Under the wing of a foam aircraft a video transmitter gives off up to 2 W and would soften the foam if it lay against it. Design what holds it in its recess, which is 28 mm wide and 44 mm long with a flat foam roof, marked at its centre by a round hollow 18 mm across and 0.8 mm deep. From the recess's centre, the transmitter's 1.6 mm board has four holes on a 20 mm square, for self-tapping screws of 2.2 × 6.5 mm, and it must come off with a screwdriver. Air flows past below, along with sun, dew and grass. The unit weighs 12 g and turns reach 6 g, so the pull is under 1 N. 5,000 are needed a year.

Heat sets the height. Four posts hold the board 6 mm off the foam, so air can pass over both its faces. The screws go 4.9 mm into the posts and stop short of the roof.

The posts stand on a frame 1.5 mm thick, 27.4 × 30 mm, which drops into the recess with 0.3 mm on each side and so places itself across it for gluing. Lengthwise it has 7 mm to spare at each end and is set by eye, with the ends of its window on the edge of the round mark. Its large flat face keeps the stress on the foam tiny at a pull of 1 N. A window of about 9 × 18 mm in the middle saves weight and gives the air the full 6 mm there.

Each post is 5 mm across with a 1.7 mm hole, small enough for the screw to cut its own thread, and has a 0.7 mm fillet at its foot. I injection-mould it in ASA, which stands sun and damp, parted on the glue face so that everything draws one way.

The model, in build123d:

```python
"""Transmitter cradle. Holds the transmitter 6 mm off the foam, with air on both its faces.

Drawn upside down: the glue face lies on z = 0 with its middle at the origin, and the posts, which hang down under the wing, point to +z.
"""

import math
from build123d import *

DRAFT = 2
TRANSMITTER_HOLES = (20, 20)
TRANSMITTER_CRADLE = (27.4, 30)
BOARD = (50, 30, 1.6)
BOARD_HOLES = (43, 23)
CRADLE_THICK, CRADLE_HEIGHT, CRADLE_FILLET, CRADLE_POST_D = 1.5, 6, 0.7, 5


def slope(degrees):
    return math.tan(math.radians(degrees))


def rounded(points, radius=0):
    """A flat outline through points, with round corners."""
    with BuildSketch() as outline:
        Polygon(*points, align=None)
        if radius:
            fillet(outline.vertices(), radius)
    return outline.face()


def oblong(at, size, radius=0):
    return rounded([(at[0] + a * size[0] / 2, at[1] + b * size[1] / 2) for a, b in ((-1, -1), (1, -1), (1, 1), (-1, 1))], radius)


def disc(at, d):
    return Face(Wire.make_circle(d / 2, Plane(tuple(at) + (0,))))


def drafted(outline, floor, mouth, draft=DRAFT, on=Plane.XY):
    """A pocket or boss that has this outline at floor and widens toward mouth."""
    narrow = outline.outer_wire()
    wide = narrow.offset_2d(abs(mouth - floor) * slope(draft), kind=Kind.INTERSECTION)
    return Solid.make_loft([on * Pos(0, 0, floor) * narrow, on * Pos(0, 0, mouth) * wide], ruled=True)


def board_holes(spacing=BOARD_HOLES):
    return [(a * spacing[0] / 2, b * spacing[1] / 2) for a in (1, -1) for b in (1, -1)]


def cradle_skin(size=BOARD, spacing=BOARD_HOLES):
    with BuildPart() as skin:
        with BuildSketch():
            RectangleRounded(size[0], size[1], 3.4)
        extrude(amount=CRADLE_THICK, taper=1)
        with BuildSketch(Plane.XY.offset(CRADLE_THICK)):
            with GridLocations(*spacing, 2, 2):
                Circle(CRADLE_POST_D / 2)
        extrude(amount=CRADLE_HEIGHT - CRADLE_THICK, taper=1)
        fillet([e for e in skin.edges().filter_by(GeomType.CIRCLE) if e.is_closed and abs(e.center().Z - CRADLE_THICK) < 0.01], CRADLE_FILLET)
    return skin.solid()


def cradle_top_pockets(size=BOARD, spacing=BOARD_HOLES):
    window = drafted(oblong((0, 0), (size[0] - 18, size[1] - 12), 3), -1, CRADLE_THICK + 1, 1)
    return [window, *(drafted(disc(at, 1.7), -1, CRADLE_HEIGHT + 1, 0.5) for at in board_holes(spacing))]


size = TRANSMITTER_CRADLE
spacing = TRANSMITTER_HOLES

with BuildPart() as part:
    add(cradle_skin(size, spacing))
    add(cradle_top_pockets(size, spacing), mode=Mode.SUBTRACT)

result = part.part
```
